We need a nut that a fitter spins on by hand to clamp a device's ear to a rack rail. Take the back face of the rail as datum, with distances measured forward. The fixed stud has a plain 6.2 mm collar up to 6.05, a 45 degree cone to 6.85, then M6 x 1 (6g) thread, full to 17.4, and a chamfered tip ending at 18.6. The ear's front face lies anywhere from 4.85 to 6.05, depending on the rail.

The nearest nut on the next device is 12.7 mm away, centre to centre, and a door leaves 25 mm in front of the ear. Fingers apply up to 0.5 N m; the device's overhang pulls along the stud with up to 450 N, for years. A stuck nut must come off with a 10 mm socket or a size 2 cross driver. If dropped into live equipment it must not cause a short. Indoor use, humid at times. Quantity: 1,000,000 a year.

With 12.7 mm between centres there is no room for wings, so the grip has to come from length. The nut is 21.2 mm long on an 11.8 mm flange, which leaves 0.9 mm to its neighbour. The hexagon is 10 mm across flats for the socket, with a flute in each flat for the fingers. The nose has a size 2 cross recess, one arm of which runs right across as a slot.

It is injection moulded in PA6-GF30, which does not conduct, then drilled and tapped, so the mould needs no rotating core. The flutes deepen toward the nose so that they draw.

A 6.5 mm counterbore swallows the collar, and the thread starts 3.35 mm in. With the ear at 6.05, full thread is engaged over 17.4 − 6.05 − 3.35 = 8.0 mm, and 450 N shears it at about 7 MPa. The thread runs to 16.15 mm, past the stud's tip at every ear position. A 2.4 mm vent joins bore and recess.

The model, in OpenSCAD:

```openscad
// Thumb nut. Stands on its flange, with the slot along x.

$fn = 96;
EPS = 0.01;  // cutters overlap the faces they open by this much

DRAFT = 0.5;
WALL_DRAFT = 1;
THICK_RAIL_T = 3.2;
EAR_T = 2;
LIP_T = 0.85;  // the latch that holds the stud in the rail has lips this thick, flat between rail and ear
SEAT_H = 2.75;  // from the brief's datum to the nut's flange, off the rack, where the nut stops on the collar's end
COLLAR_D = 6.2;
COLLAR_END = THICK_RAIL_T + LIP_T + EAR_T;  // the whole ear lies on the collar on every rail
THREAD_D = 6;
PITCH = 1;
STUD_TIP = 18.6;
TIP_L = 1.2;
NUT_L = 21.2;
FLANGE_D = 11.8;
FLANGE_T = 2.3;
HEX_AF = 10;  // takes a 10 mm socket, ISO 272
BEVEL_START = 17.9;
BEVEL_END = 19.4;
BEVEL_R = 2.8;
NOSE_D = 8.5;
NOSE_DRAFT = 2;
FLUTE_R = 1.8;
FLUTE_DEPTH = 0.6;
FLUTE_START = 5.8;
PIP_D = 2;
PIP_H = 0.3;
SLOT_W = 1.3;
SLOT_DEPTH = 1.2;
RECESS_D = 5.4;  // size 2 cross recess, ISO 4757 type Z without its fine ribs
RECESS_CORE = 2.2;
RECESS_DRAFT = 4;
RECESS_FLOOR_D = 2.3;
RECESS_DEPTH = 2.5;
COUNTERBORE_D = COLLAR_D + 0.3;
ENTRY = 0.4;
NIP = 0.05;  // run down finger-tight, the counterbore's floor presses so far into the collar's cone
COUNTERBORE_L = COLLAR_END + (COLLAR_D - THREAD_D) / 2 - SEAT_H - NIP;
TAP_DRILL = THREAD_D - PITCH;
TAP_DEPTH = STUD_TIP - TIP_L - SEAT_H + 1.5 * PITCH;
BORE_DEPTH = TAP_DEPTH + 1.5 * PITCH;
VENT_D = 2.4;  // from the bore's 118 degree end into the recess
VENT_END = NUT_L - RECESS_DEPTH;

// The nut's entry chamfer and the counterbore that clears the collar, as [r, z].
function bore_mouth() =
    let (clear = COUNTERBORE_D / 2)
    [
        [0, -EPS],
        [clear + ENTRY, -EPS],
        [clear + ENTRY, 0],
        [clear, ENTRY],
        [clear, COUNTERBORE_L - clear + THREAD_D / 2],
        [THREAD_D / 2, COUNTERBORE_L]
    ];

// The nut's conical end of the bore and its vent, as [r, z].
function bore_end() = [
    [VENT_D / 2, BORE_DEPTH + (TAP_DRILL - VENT_D) / 2 / tan(59)],
    [VENT_D / 2, VENT_END],
    [0, VENT_END]
];

// Points of the arc of radius r from a to b that bulges to the left of the way there.
function arc(a, b, r, steps = 16) =
    let (
        chord = b - a,
        length = norm(chord),
        c = (a + b) / 2 + [chord[1], -chord[0]] / length * sqrt(r * r - length * length / 4),
        start = atan2(a[1] - c[1], a[0] - c[0]),
        end = atan2(b[1] - c[1], b[0] - c[0])
    )
    [for (i = [0:steps]) let (t = start + (end - start) * i / steps) c + r * [cos(t), sin(t)]];

// Half the width of a drafted recess that is w wide at the nut's top, at some depth.
function recess_half(w, depth) = w / 2 - depth * tan(RECESS_DRAFT);

flange = FLANGE_D / 2;
nose = NOSE_D / 2;
flute_floor = HEX_AF / 2 - FLUTE_DEPTH;

// Hexagon, rounded down to the nose, on a flange
tip = nose - (NUT_L - BEVEL_END) * tan(NOSE_DRAFT);

module envelope() {
    rotate_extrude()
        polygon(concat(
            arc([nose, BEVEL_END], [flange, BEVEL_START], BEVEL_R),
            [[flange, 0], [0, 0], [0, NUT_L], [tip, NUT_L]]
        ));
}

module body() {
    intersection() {
        // HEX_AF is measured at the flange's top
        cylinder(
            h = NUT_L,
            r1 = (HEX_AF / 2 + FLANGE_T * tan(DRAFT)) / cos(30),
            r2 = (HEX_AF / 2 - (NUT_L - FLANGE_T) * tan(DRAFT)) / cos(30),
            $fn = 6
        );
        envelope();
    }
    cylinder(h = FLANGE_T, r = flange);
}

// A round-ended flute in each flat, and a pip at the end of one
module flute() {
    translate([flute_floor + FLUTE_R, 0, FLUTE_START])
        rotate([0, -WALL_DRAFT, 0])
            rotate_extrude()
                polygon(concat(
                    [for (i = [0:$fn / 4]) let (a = -90 + i * 360 / $fn) FLUTE_R * [cos(a), sin(a)]],
                    [[FLUTE_R, NUT_L], [0, NUT_L]]
                ));
}

module pip() {
    translate([0, -(flute_floor - PIP_H), FLUTE_START])
        rotate([90, 0, 0])
            cylinder(h = 2 * PIP_H, d = PIP_D);
}

// Driver slot and cross recess
module slot(depth) {
    top_half = recess_half(SLOT_W, -EPS);
    floor_half = recess_half(SLOT_W, depth);
    rotate([90, 0, 90])
        linear_extrude(FLANGE_D + 2, center = true)
            polygon([
                [-floor_half, NUT_L - depth],
                [floor_half, NUT_L - depth],
                [top_half, NUT_L + EPS],
                [-top_half, NUT_L + EPS]
            ]);
}

module recess_cone() {
    rotate_extrude()
        polygon([
            [0, NUT_L - RECESS_DEPTH - EPS],
            [RECESS_FLOOR_D / 2, NUT_L - RECESS_DEPTH - EPS],
            [RECESS_FLOOR_D / 2, NUT_L - RECESS_DEPTH],
            [RECESS_D / 2, NUT_L],
            [RECESS_D / 2, NUT_L + EPS],
            [0, NUT_L + EPS]
        ]);
}

module recess() {
    depth = RECESS_DEPTH + EPS;  // opens into the wider vent
    intersection() {
        union() {
            slot(depth);
            rotate([0, 0, 90]) slot(depth);
            translate([0, 0, NUT_L - depth])
                cylinder(
                    h = depth + EPS,
                    r1 = recess_half(RECESS_CORE, depth) * sqrt(2),
                    r2 = recess_half(RECESS_CORE, -EPS) * sqrt(2),
                    $fn = 4
                );
        }
        recess_cone();
    }
}

// Vented M6 bore
module bore() {
    rotate_extrude()
        polygon(concat(
            bore_mouth(),
            [[THREAD_D / 2, TAP_DEPTH], [TAP_DRILL / 2, TAP_DEPTH], [TAP_DRILL / 2, BORE_DEPTH]],
            bore_end()
        ));
}

module nut() {
    difference() {
        union() {
            difference() {
                body();
                for (i = [0:5]) rotate([0, 0, 30 + 60 * i]) flute();
            }
            pip();
        }
        slot(SLOT_DEPTH);
        recess();
        bore();
    }
}

nut();
```
